Please design the conductor that joins two neighbouring battery cells in series. It carries 60 A continuously in a sealed box without a fan.

Datum is the midpoint between the two poles. These are plain aluminium discs, 14 mm across, at x ±13.5, with their tops level. They have no threads. The cells swell with age, so the poles shift slightly against each other, and the joints must not take that load.

Two things are fixed on top. A sense lead's tab covers x 18 to 22 on one side, and y from −9.5 to +6.5. On some joints a 4 × 6 mm temperature sensor sits at x 7 to 11, reaching to y −12. Both need a flat seat.

Insulating walls stand 26 mm from the datum on either side along x. A cover lies 7.4 mm above the poles. Each battery has ten of these joints, so we need 500,000 a year.

The bar must carry 60 A with little heat and still give way when the cells move. The poles are plain aluminium, so I weld to them by laser and choose 1350, a conductor grade. Copper would form brittle compounds in such a weld.

A section of 30 × 1.5 mm carries 60 / 45 = 1.3 A/mm². Between the poles that makes about 0.06 W. The 30 mm width also seats the sensor, which reaches 12 mm from the pole line. The length of 45 mm ends at x 22.5, just past the sense lead's tab.

A hump across the middle, with 45° flanks, flexes when the poles shift; a straight bar would pass that movement to the welds. It rises 3 mm and makes the bar 4.5 mm high in all, below the cover. Its bends end 4.8 mm from the middle, so each pole, which begins at 6.5 mm, meets flat metal.

A 3 mm hole over each pole's centre lets the welder find it. Half a million a year justify a progressive die.

CAD program (build123d, mm):

```python
"""Cell bar. The hump lets the cells swell."""

import math
from build123d import *

SIDES = (1, -1)  # right, left
CELL_T = 26
CELL_PAD = 1
CELL_PITCH = CELL_T + CELL_PAD
BAR, BAR_T, BAR_HUMP, SIGHT_D = (45, 30), 1.5, 3.6, 3
DOWN = (Align.CENTER, Align.CENTER, Align.MAX)


def tan(degrees):
    return math.tan(math.radians(degrees))


def across(y):
    """Sketch in x and z."""
    return Plane.XZ.offset(-y)


def to_top(spots, z):
    return [Location((x, y, z)) for x, y in spots]


def outline(plane, corners, inset=0.0):
    """The face within corners (u, v, radius), moved inward by inset."""
    if sum(a[0] * b[1] - a[1] * b[0] for a, b in zip(corners, corners[1:] + corners[:1])) < 0:
        corners = corners[::-1]
    points, turns, edges = [Vector(c[0], c[1]) for c in corners], [], []
    for k, corner in enumerate(corners):
        a, b = (points[k] - points[k - 1]).normalized(), (points[(k + 1) % len(points)] - points[k]).normalized()
        half = math.atan2(a.cross(b).Z, a.dot(b)) / 2
        way, inward = math.copysign(1, half), Vector(-(a + b).Y, (a + b).X).normalized()
        tip = points[k] + inward * (inset / math.cos(half))
        r = max(corner[2] - way * inset, 0.3) if any(corner[2:]) else 0
        reach = r * abs(math.tan(half))
        turns.append((tip - a * reach, tip + inward * (way * r * (1 / math.cos(half) - 1)), tip + b * reach, r))
    for k, (start, middle, end, r) in enumerate(turns):
        if (start - turns[k - 1][2]).length > 1e-6:
            edges.append(Edge.make_line(turns[k - 1][2], start))
        if r:
            edges.append(Edge.make_three_point_arc(start, middle, end))
    return plane * Face(Wire(edges))


def flank(a, b):
    """The face between two like edges."""
    if a.geom_type == GeomType.LINE:
        return Face(Wire.make_polygon([a @ 0, a @ 1, b @ 1, b @ 0]))
    if (b.arc_center - a.arc_center).cross(a.normal()).length > 1e-6:
        return Face.make_surface_from_curves(a, b)
    return Face.revolve(Edge.make_line(a @ 0, b @ 0), math.degrees(a.length / a.radius), Axis(a.arc_center, (a @ 0 - a.arc_center).cross(a % 0)))


def tapered(wide, narrow, mode=Mode.ADD):
    """The solid between two like outlines, with flat and conical sides."""
    add(Solid(Shell([wide, narrow, *map(flank, wide.edges(), narrow.edges())])), mode=mode)


def prism(corners, plane, start, end, draft=0, inset=0.0, mode=Mode.ADD):
    """Extrudes an outline from start to end; a positive draft narrows it on the way."""
    face, way = outline(plane(start), corners, inset), plane(end).origin - plane(start).origin
    if draft:
        tapered(face, outline(plane(end), corners, inset + way.length * tan(draft)), mode)
    else:
        extrude(face, way.length, dir=way.normalized(), mode=mode)


def bores(places, d, depth):
    with Locations(*places):
        Cylinder(d / 2, depth, align=DOWN, mode=Mode.SUBTRACT)


foot, shift = BAR_HUMP, BAR_T * tan(22.5)
under = [(-BAR[0] / 2, 0), (-foot, 0, 2 * BAR_T), (0, foot, BAR_T), (foot, 0, 2 * BAR_T), (BAR[0] / 2, 0)]
over = [(BAR[0] / 2, BAR_T), (foot + shift, BAR_T, BAR_T), (0, foot + BAR_T * math.sqrt(2), 2 * BAR_T), (-foot - shift, BAR_T, BAR_T), (-BAR[0] / 2, BAR_T)]
with BuildPart() as bar:
    prism(under + over, across, -BAR[1] / 2, BAR[1] / 2)
    bores(to_top([(s * CELL_PITCH / 2, 0) for s in SIDES], BAR_T), SIGHT_D, BAR_T)  # sighting holes for the laser weld

result = bar.part
```
